- Seals the joint between a camera fork's arm and the flat steel cover over its gear or wiring case.
- Datum: the middle of the rear edge of the arm's outer face; u forward, v up, in mm.
- The cover's outline, which the arm's face backs all over: v = ±23 from u = 2, rear corners R5, round nose R23 about (74, 0).
- The case's opening must stay clear. Its corners, before rounding, are at (10, ±12), (24, ±12), (38.6, ±16.5) and (74, ±17.5), with corner radii of 8, 20 and 20 at the first three and a nose of R17.5 about (74, 0).
- M2.5 screws pass at (7, 0), (94.25, 0), (18, ±16), (52, ±20.25) and (79, ±19.6).
- Tightened gap between the faces: 0.8 mm.
- Holds 0.08 MPa of gas inside or 0.1 MPa of water outside, in greasy sewage.
- 240 a year.

The gap is fixed at 0.8 mm, so the sheet's thickness sets the squeeze. A 1 mm sheet gives (1 − 0.8) / 1 = 20%, enough to seal two flat faces.

NBR is chosen because sewage carries fat and oil. The gasket fills the whole land between the case's opening and the cover's outline, 5.5 mm wide round the nose.

The screws stand in that land, so their holes are kept to 2.6 mm, just over the thread. At the nose this leaves about 20.2 − 17.5 − 1.3 = 1.4 mm of rubber between hole and opening. That is the narrowest part of the seal, and a larger hole would eat into it.

It is laser-cut from sheet. The curved opening costs nothing extra that way, and 240 pieces a year do not call for a cutting die.

CAD program (build123d, mm):

```python
"""Fork gasket."""

from build123d import *

FINE_MODULE = 0.8
PINION_TEETH = 18
IDLER_TEETH = 36
TILT_TEETH = 40
FORK_R = 23
TILT_MOTOR_Y = 22
TILT_IDLER_Y = TILT_MOTOR_Y + FINE_MODULE * (PINION_TEETH + IDLER_TEETH) / 2
TILT_Y = TILT_IDLER_Y + FINE_MODULE * (IDLER_TEETH + TILT_TEETH) / 2
FORK_SCREWS = [(TILT_Y + 20.25, 0), (7, 0)] + [(y, s * z) for y, z in ((18, 16), (52, 20.25), (TILT_Y + 5, 19.6)) for s in (-1, 1)]
GASKET_T = 1
UP = (0, 0, 1)


def outline(corners, plane=Plane.XY):
    """A polygon whose corners are (u, v) or (u, v, radius)."""
    with BuildSketch(plane) as shape:
        Polygon(*[c[:2] for c in corners], align=None)
        for u, v, *radius in corners:
            if any(radius):
                fillet(shape.vertices().sort_by_distance((u, v, 0))[0], radius[0])
    return shape.sketch


def fork_side():
    """The outline of a fork arm, and so of its cover: u forward, v up."""
    with BuildSketch() as side:
        with Locations((TILT_Y, 0)):
            Circle(FORK_R)
        add(outline([(2, -FORK_R, 5), (TILT_Y, -FORK_R), (TILT_Y, FORK_R), (2, FORK_R, 5)]))
    return side.sketch


def fork_case():
    with BuildSketch() as case:
        with Locations((TILT_Y, 0)):
            Circle(17.5)
        add(outline([(10, -12, 8), (TILT_MOTOR_Y + 2, -12, 20), (TILT_IDLER_Y - 5, -16.5, 20), (TILT_Y, -17.5), (TILT_Y, 17.5),
                     (TILT_IDLER_Y - 5, 16.5, 20), (TILT_MOTOR_Y + 2, 12, 20), (10, 12, 8)]))
    return case.sketch


with BuildPart() as gasket:
    extrude(fork_side(), GASKET_T, dir=UP)
    extrude(fork_case(), GASKET_T, dir=UP, mode=Mode.SUBTRACT)
    with Locations(*FORK_SCREWS):
        Hole(1.3)

result = gasket.part
```
